Inside each shoulder of a two-armed robot, a fixed block must back two urethane buffers, which catch a finger on the arm just past either end of its swing; 400 blocks a year. With heights from the head plate and angles from the point opposite the finger's mid-swing, the buffers are 8 mm high, lie at 3 mm height between radii 22.5 and 44.5 mm, and run from 55° to a slanting free end at 91 to 104.5° on both sides; the plate has M6 threads at 37.5 mm radius and ±35°. A gear barrel of 63 mm diameter stands 3 mm above the plate, a 38 mm hub turns above it, a cover closes the space at 45 mm radius and 11.5 mm height, and the worst crash puts 121 N m on one buffer.

The block is a piece of a ring, because the space left between hub and cover is a ring. It is milled from 6061: arcs, steps and screw seats come from above, the room for the gear from below.

The body spans 110°, so its two end faces stand at 55° either side, square behind the buffers. The crash gives 121 / 0.032 = 3.8 kN at about 32 mm radius. On an end face that is 3,800 / (22 × 8) = 22 MPa, little for aluminium.

A foot 3 mm thick runs on to 98° each way. It carries the buffers at the height of the gear's barrel, so they lie level across both. Its inner radius is 32 mm, 0.5 mm outside the barrel, and the body bridges the barrel with another 0.5 mm.

At 89 mm across and 11 mm high, the block stays 0.5 mm inside the cover on both counts. The two M6 heads are sunk 6.5 mm for the same reason: standing on top, they would hit the roof.

CAD program (FreeCAD, mm):

```python
"""Reach stop."""

import math
import FreeCAD as App
import Part
from FreeCAD import Vector

CLEARANCE = {2: 2.4, 2.5: 2.9, 3: 3.4, 4: 4.5, 5: 5.5, 6: 6.6}
COUNTERBORE = {3: 6.5, 4: 8, 5: 10, 6: 11}
SUNK = {4: 4.5, 5: 5.5, 6: 6.5}  # puts a cap head just under the face
REACH_BARREL_D = 63
REACH_STOP_D, REACH_STOP_BORE, REACH_STOP_H, REACH_STOP_ARC, REACH_STOP_FOOT_ARC = 89, 45, 11, 110, 196
REACH_STOP_R, REACH_STOP_SCREW_ARC, REACH_STOP_GAP, REACH_BUFFER_T = 37.5, 70, 0.5, 8
REACH_STOP_FOOT_T, REACH_STOP_FOOT_BORE = REACH_STOP_H - REACH_BUFFER_T, REACH_BARREL_D + 2 * REACH_STOP_GAP
UP = Vector(0, 0, 1)


def polar(radius, angle):
    return radius * math.cos(math.radians(angle)), radius * math.sin(math.radians(angle))


REACH_STOP_HOLES = [polar(REACH_STOP_R, side * REACH_STOP_SCREW_ARC / 2) for side in (-1, 1)]


def across(width, middle=0):
    return middle - width / 2, middle + width / 2


def drill(shape, seats, d, depth):
    return shape.cut([Part.makeCylinder(d / 2, depth, seat, -UP) for seat in seats])


def counterbore(shape, seats, thread, sunk, depth):
    shape = drill(shape, seats, COUNTERBORE[thread], sunk)
    return drill(shape, seats, CLEARANCE[thread], depth)


def stop_sector(section, start, end):
    """Revolves a section, given as (radius, height) corners, between two angles."""
    points = [Vector(r, 0, z) for r, z in section]
    face = Part.Face(Part.makePolygon(points + points[:1]))
    return face.rotated(Vector(), UP, start).revolve(Vector(), UP, end - start)


start, end = across(REACH_STOP_ARC)
foot_start, foot_end = across(REACH_STOP_FOOT_ARC)
inner, outer, foot_inner = REACH_STOP_BORE / 2, REACH_STOP_D / 2, REACH_STOP_FOOT_BORE / 2
step = REACH_STOP_FOOT_T + REACH_STOP_GAP

# The full section runs the length of the foot
stop = stop_sector(
    [(inner, step), (foot_inner, step), (foot_inner, 0), (outer, 0), (outer, REACH_STOP_H), (inner, REACH_STOP_H)],
    foot_start, foot_end)

# Both ends are cleared down to the foot
clear = [(inner - 1, REACH_STOP_FOOT_T), (outer + 1, REACH_STOP_FOOT_T),
         (outer + 1, REACH_STOP_H + 1), (inner - 1, REACH_STOP_H + 1)]
stop = stop.cut([stop_sector(clear, foot_start - 1, start), stop_sector(clear, end, foot_end + 1)])

stop = counterbore(stop, [Vector(x, y, REACH_STOP_H) for x, y in REACH_STOP_HOLES], 6, SUNK[6], REACH_STOP_H)

result = stop
Part.show(result)
```
